- Carries the power supplies and controls of a scanning machine, about 3 kg, and must come out to the rear in one piece for service.
- It rests on four welded tabs with M4 threads, 720 mm apart across and 420 mm apart in height. Datum: midway between the lower two.
- Room: 757 mm between the uprights, from 25 mm below the datum to 500 mm above it, 140 mm deep behind the tabs.
- Units, with fixing holes in mm: 24 V supply 215 × 115 (150 × 50), 12 V supply 159 × 97 (120 × 40), safety relay 90 × 45 (70 × 25), computer 180 × 120 (100 × 100), all M4; fuse block 50 × 80 (36 × 66), M4; circuit board 260 × 170 with nine M3 holes, which needs air under it.
- Camera and lamp leads go forward through it, 360 mm above the datum.
- Metal cases must be earthed through it.
- 60 a year.

Everything has to leave together, so I use one flat wall of 748 × 460 mm, which clears the uprights by 4.5 mm a side. Four M4 screws hold it to the tabs from the rear, where the technician stands. Their holes are 6 mm, with a washer under each head, which forgives 2 mm of error over the 720 mm between the tabs. Welding can shift those by 1 to 2 mm, and the usual 4.5 mm holes would forgive only 0.5 mm.

The sheet is 1.5 mm aluminium 5052, laser cut and bent. On its own it would flap under 3 kg, so all four edges are turned rearward, 20 mm at the sides and 15 mm at top and bottom. The flanges stop short of each other, so the corners need no welding.

I leave it bare. Paint would insulate the unit cases, while bare metal and one earth stud bond them all. The supplies and the relay stand in a column on one side, with the board and the computer on the other. The board's holes are 4.2 mm, for pressed-in standoffs 10 mm long. These pass through the sheet, so they leave 8.5 mm of air under the board. A 50 mm hole on the centre line takes the leads that go forward.

CAD program (CadQuery, mm):

```python
"""Electronics tray. It draws out to the rear, between the uprights, with all that stands on it.
x runs across, y to the rear and z up. The brief's datum, on the rear faces of the tabs, is at (0, 335, 680)."""

import cadquery as cq

SIDES = (1, -1)
CLEAR = {2.5: 2.9, 3: 3.4, 4: 4.5, 5: 5.5, 6: 6.6, 10: 11}
STANDOFF = {3: 4.2, 4: 7.1, 6: 8.7}
ALU_T = 1.5
TRAY_Y, TRAY_Z, TRAY_X, TRAY_BOLT_X, TRAY_BOLT_Z = 335, (660, 1120), 374, 360, (680, 1100)
TRAY_PORT_Z = 1040
TRAY_PORT_D = 50
TRAY_UNITS = {"Drive supply": ((-250, 760), (215, 115, 30), (150, 50)), "Camera supply": ((-250, 900), (159, 97, 30), (120, 40)),
              "Safety relay": ((-250, 1030), (90, 45, 70), (70, 25)), "Computer": ((200, 1030), (180, 120, 48), (100, 100)),
              "Fuse block": ((-110, 900), (50, 80, 35), (36, 66))}
BOARD_AT = (232, 790)
BOARD_HOLES = [(x, y) for x in (-124, 0, 124) for y in (-79, 79)] + [(110, -15), (-17, -23), (-92, -23)]  # the last three back the fuses


def square(a, b):
    return [(i * a / 2, j * b / 2) for i in SIDES for j in SIDES]


# (x, z) of the holes
UNIT_SCREWS = [(x + i, z + j) for (x, z), _, holes in TRAY_UNITS.values() for i, j in square(*holes)]
TRAY_SCREWS = [(s * TRAY_BOLT_X, z) for s in SIDES for z in TRAY_BOLT_Z]
BOARD_SCREWS = [(BOARD_AT[0] - x, BOARD_AT[1] + y) for x, y in BOARD_HOLES]  # the board is seen from the rear
STUD = (-260, 680)  # earth


def channel(width, depth, length):
    """Sheet along z with its two sides bent to the rear, at an inner radius of one thickness."""
    outer = (
        cq.Workplane("XY")
        .box(width, depth, length, centered=(True, False, True))
        .edges("|Z and <Y")
        .fillet(2 * ALU_T)
    )
    inner = (
        cq.Workplane("XY")
        .box(width - 2 * ALU_T, depth, length, centered=(True, False, True))
        .edges("|Z and <Y")
        .fillet(ALU_T)
        .translate((0, ALU_T, 0))
    )
    return outer.cut(inner)


low, high = TRAY_Z
height = high - low
bend = 2 * ALU_T

side_flanges = channel(2 * TRAY_X, 20, height - 8)
end_flanges = channel(height, 15, 2 * (TRAY_X - 6)).rotate((0, 0, 0), (0, 1, 0), 90)

tray = (
    cq.Workplane("XY")
    .box(2 * (TRAY_X - bend), ALU_T, height - 2 * bend, centered=(True, False, True))
    .union(side_flanges)
    .union(end_flanges)
    .translate((0, TRAY_Y, (low + high) / 2))
)

tray = (
    tray.copyWorkplane(cq.Workplane("XZ", origin=(0, TRAY_Y, 0)))
    .pushPoints(UNIT_SCREWS)
    .hole(CLEAR[4], ALU_T)
    .pushPoints(TRAY_SCREWS)
    .hole(6, ALU_T)  # wide, under washers, for the error of the welded tabs
    .pushPoints(BOARD_SCREWS)
    .hole(STANDOFF[3], ALU_T)
    .pushPoints([(0, TRAY_PORT_Z)])
    .hole(TRAY_PORT_D, ALU_T)  # camera and lamp leads go forward here
    .pushPoints([STUD])
    .hole(4, ALU_T)
)

result = tray
```
